One side of a robot's elbow needs a plate that carries two shafts. Take the inner face as datum, with y along the upper arm from the end of its tube and x toward the elbow's offset. The plate lies on an 84 mm wide, 33 mm high block with M4 threads at x ±36, y 7 and 25, and 4 mm dowels at x ±36, y 16, standing 4.5 mm proud. A fixed idler shaft, turned to 7.97 mm and held by retaining compound in an 8 mm hole, passes at (0, 48). The elbow axle, 12 mm, turns at (45, 90) in a 12 × 24 × 6 mm bearing, which must line up with one in the opposite plate; the axle brings this bearing with it into the plate. A 6 mm pin on the forearm's pulley circles the axle at 19.5 mm radius and reaches 3.5 mm past the inner face. It must be stopped at −130.3° and 100.3° from x, against 30 Nm. Build four a year.

Everything that matters faces inward, so the plate is milled from that side in one setting: bearing seat, shaft hole, dowel holes and stop track. It is then faced to thickness from the back. The material is 6061.

A thickness of 8 mm gives the 6 mm bearing its full seat and a 2 mm lip behind. The seat is 0.03 mm over size for retaining compound, because the bearing arrives on the finished axle and nothing should be pressed there. The dowels bring the seat into line with the opposite plate.

The stop is a curved track 7.2 mm wide and 4 mm deep. It leaves 4 mm of floor and about 3.9 mm of wall to the bearing and to the 27 mm rounded end. At 30 Nm the pin pushes with 30 / 0.0195 = 1.5 kN, or 73 MPa on the track's end, which 6061 bears.

CAD program (CadQuery, mm):

```python
"""Near elbow plate."""

import math
import cadquery as cq

UPPER_ARM = 550
ELBOW_OFFSET = 45
ARM_RANGES = ((-150, 150), (-113, 113), (-157, 157), (-50, 180), (-273, 71), (-90, 90), (-172, 172))
SLIP, LEAD_IN = 0.04, 0.5
BOND = 0.03
CLEARANCE = {2: 2.4, 2.5: 2.9, 3: 3.4, 4: 4.5, 5: 5.5, 6: 6.6, 8: 9, 10: 11}
DRILL_POINT = 118
BEARINGS = {"MR63": (3, 6, 2.5), "F3-8M": (3, 8, 3.5), "F4-9M": (4, 9, 4), "686": (6, 13, 5), "688": (8, 16, 5), "6800": (10, 19, 5), "6901": (12, 24, 6), "6805": (25, 37, 7),
            "6806": (30, 42, 7), "6808": (40, 52, 7), "6810": (50, 65, 7), "6812": (60, 78, 10), "6814": (70, 90, 10), "6820": (100, 125, 13)}
TUBE_END = 460
BLOCK_X = 42
BLOCK_H = 33
BLOCK_SCREWS = [(x, z) for x in (-36, 36) for z in (7, 25)]
BLOCK_DOWELS, BLOCK_DOWEL, BLOCK_DOWEL_PROUD = [(x, 16) for x, _ in BLOCK_SCREWS[::2]], (4, 12), 4.5
ELBOW_PLATE_T, ELBOW_PLATE_R = 8, 27
ELBOW_IDLER_Z = 508
ELBOW_STOP_R, ELBOW_STOP_ANGLE, ELBOW_STOP_PIN, ELBOW_TRACK_DEPTH, ELBOW_OVERRUN = 19.5, 50, (6, 16), 4, 0.3


def polar(radius, angle):
    return cq.Vector(radius * math.cos(math.radians(angle)), radius * math.sin(math.radians(angle)), 0)


def tangent(point, centre, radius, side):
    """Where a line from the point touches the circle."""
    away = cq.Vector(*point) - cq.Vector(*centre)
    touch = cq.Vector(*centre) + polar(radius, math.degrees(math.atan2(away.y, away.x) + side * math.acos(radius / away.Length)))
    return touch.x, touch.y


def point_of(d):
    return d / 2 / math.tan(math.radians(DRILL_POINT / 2))


def abutment(size, ring):
    """The diameter of a shoulder that touches only a bearing's inner (0) or outer (1) ring."""
    bore, outside, _ = BEARINGS[size]
    return round(2 * (bore + (outside - bore) * (0.28, 0.76)[ring])) / 2


def track(radius, middle, reach, pin, overrun):
    """The arc that a stop pin runs in; its ends lie just past the joint's range."""
    sweep, half = reach + overrun, 0.6 * pin
    start, end = middle - sweep, middle + sweep
    return (
        cq.Workplane("XY")
        .moveTo(*polar(radius + half, start).toTuple()[:2])
        .threePointArc(polar(radius + half, middle), polar(radius + half, end))
        .threePointArc(polar(radius, end) + polar(half, end + 90), polar(radius - half, end))
        .threePointArc(polar(radius - half, middle), polar(radius - half, start))
        .threePointArc(polar(radius, start) + polar(half, start - 90), polar(radius + half, start))
        .close()
        .extrude(ELBOW_TRACK_DEPTH)
    )


def elbow_track(hand):
    """The track for a pulley's stop pin, as the finished plate has it. The pin ends the elbow's travel before the forearm meets the upper arm or the ropes round the idler shaft."""
    (low, high), pin = ARM_RANGES[3], ELBOW_STOP_PIN[0]
    play = math.degrees(0.1 * pin / ELBOW_STOP_R)
    slot = track(ELBOW_STOP_R, ELBOW_STOP_ANGLE - hand * (low + high) / 2, (high - low) / 2, pin, ELBOW_OVERRUN - play)
    return slot.translate((hand * ELBOW_OFFSET, UPPER_ARM - TUBE_END, 0))


hand = 1

axis, back, front = (ELBOW_OFFSET, UPPER_ARM - TUBE_END), (-BLOCK_X, BLOCK_H + 3), (BLOCK_X, BLOCK_H - 6)
plate = (
    cq.Workplane("XY")
    .moveTo(-BLOCK_X, 0)
    .lineTo(BLOCK_X, 0)
    .lineTo(*front)
    .lineTo(*tangent(front, axis, ELBOW_PLATE_R, 1))
    .threePointArc((axis[0], axis[1] + ELBOW_PLATE_R), tangent(back, axis, ELBOW_PLATE_R, -1))
    .lineTo(*back)
    .close()
    .extrude(ELBOW_PLATE_T)
)
plate = plate.edges(cq.selectors.NearestToPointSelector((*front, ELBOW_PLATE_T / 2))).fillet(20)
plate = plate.edges(cq.selectors.NearestToPointSelector((*back, ELBOW_PLATE_T / 2))).fillet(10)

# bearing seat and idler shaft bore, with their lead-ins
_, outside, width = BEARINGS["6901"]
plate = (
    plate
    .cut(cq.Workplane("XY").pushPoints([axis]).circle(abutment("6901", 1) / 2).extrude(ELBOW_PLATE_T))
    .cut(cq.Workplane("XY").pushPoints([axis]).circle((outside + BOND) / 2).extrude(width))
    .cut(cq.Workplane("XY").pushPoints([(0, ELBOW_IDLER_Z - TUBE_END)]).circle(BEARINGS["688"][0] / 2).extrude(ELBOW_PLATE_T))
)
plate = plate.faces("<Z").edges("%CIRCLE").filter(lambda e: e.IsClosed()).chamfer(LEAD_IN)

plate = plate.cut(cq.Workplane("XY").pushPoints(BLOCK_SCREWS).circle(CLEARANCE[4] / 2).extrude(ELBOW_PLATE_T))

dowel_d, dowel_depth = BLOCK_DOWEL[0] + SLIP / 2, BLOCK_DOWEL_PROUD + 1  # reamed
dowel_hole = (
    cq.Workplane("XZ")
    .polyline([(0, 0), (dowel_d / 2, 0), (dowel_d / 2, dowel_depth), (0, dowel_depth + point_of(dowel_d))])
    .close()
    .revolve(360, (0, 0, 0), (0, 1, 0))
)
for x, y in BLOCK_DOWELS:
    plate = plate.cut(dowel_hole.translate((x, y, 0)))

if hand < 0:
    plate = plate.mirror("YZ")

result = plate.cut(elbow_track(hand))
```
